- Job: the fixed half of a lid hinge on a round brass case, and the stop for the open lid.
- Datum: pin axis; "in" is toward the case's centre.
- Pin 2.5 mm. The lid's knuckles fill 16.4 mm in the middle.
- Case wall: outer face 1.2 mm out, with a notch 22.2 mm wide whose bottom is 4.1 mm below the pin.
- Case floor: a pocket 25 × 3.1 mm, centred 7.5 mm in, its bottom 9.28 mm below the pin.
- The open lid's heel lands 2.3 mm below the pin, from 1.25 to 2.5 mm out. A spring's leg rests at the same level, up to 6 mm in.
- A fixed ring inside the case starts 8.35 mm in and 3.17 mm below the pin; stay under it.
- Worst load: 750 N mm from the lid forced against its stop.
- Near a compass needle, so non-magnetic. 2,000 a year.

The wall's notch alone gives little hold against 750 N mm, so the leaf is an arch with one end on the wall and a 3 mm leg in the floor pocket. With 8.2 mm between them, the leg is pulled up with 750 / 8.2 = 91 N. Soldered over its 22 × 3 mm foot, that is 1.4 MPa.

I mill it from C360 brass bar, which cuts cleanly and leaves the needle alone. The profile is cut across the full 22 mm and the pin's hole reamed to 2.6 mm. One slot, 16.6 mm wide, then goes down to 2.3 mm below the pin. It leaves two 2.7 mm knuckles and makes the flat ledge for the lid's heel and the spring's leg.

Under the ledge the arch is 1.8 mm thick: 750 N mm over 22 × 1.8² / 6 = 11.9 mm³ is 63 MPa, without counting the knuckles. A 4.2 mm radius joins leg and arch.

CAD program (CadQuery, mm):

```python
"""Body leaf. The pin lies on x; a slot down to the ledge leaves two knuckles."""

import math

import cadquery as cq

CASE_R = 38
HEIGHT = 16.5
BODY_T = 1.52
HINGE_Y = 36.8
HINGE_Z = 10.3
HINGE_L = 22
KNUCKLE_R = 2.1
HINGE_BORE = 2.6
LID_LEAF_W = 16.4
SIDE_PLAY = 0.1
LEAF_FILLET = 4.2
LEG_Y = (-9, -6)
SOLDER_GAP = 0.05
MORTISE_DEPTH = 0.5
LEDGE_Y, LEDGE_Z = 2.5, -2.3  # from the pin: the stop of the open lid
BODY_NOTCH = (HINGE_L + 0.2, 4.1)
KNUCKLE_SLOT = LID_LEAF_W + 2 * SIDE_PLAY
SIDE = "YZ"


def on_knuckle(angle):
    """A point on the knuckle at angle, seen from +x, from the pin."""
    a = math.radians(angle)
    return (KNUCKLE_R * math.cos(a), KNUCKLE_R * math.sin(a))


def body_leaf_blank():
    """An arch from the mortise in the body's floor to the notch in its wall."""
    floor, seat = BODY_T - MORTISE_DEPTH + 2 * SOLDER_GAP - HINGE_Z, -BODY_NOTCH[1]
    return (
        cq.Workplane(SIDE)
        .polyline([
            on_knuckle(127),
            (LEG_Y[0], seat),
            (LEG_Y[0], floor),
            (LEG_Y[1], floor),
            (LEG_Y[1], seat),
            (CASE_R - HINGE_Y, seat),
            (LEDGE_Y, LEDGE_Z - 1),
            (LEDGE_Y, LEDGE_Z),
            on_knuckle(12),
        ])
        .threePointArc(on_knuckle(70), on_knuckle(127))
        .close()
        .extrude(HINGE_L / 2, both=True)
        .edges(cq.selectors.NearestToPointSelector((0, LEG_Y[1], seat)))
        .fillet(LEAF_FILLET)
    )


bore = cq.Workplane(SIDE).circle(HINGE_BORE / 2).extrude(HINGE_L, both=True)
slot = (
    cq.Workplane("XY")
    .workplane(offset=LEDGE_Z)
    .rect(KNUCKLE_SLOT, CASE_R)
    .extrude(HEIGHT)
)

result = body_leaf_blank().cut(bore).cut(slot)
```
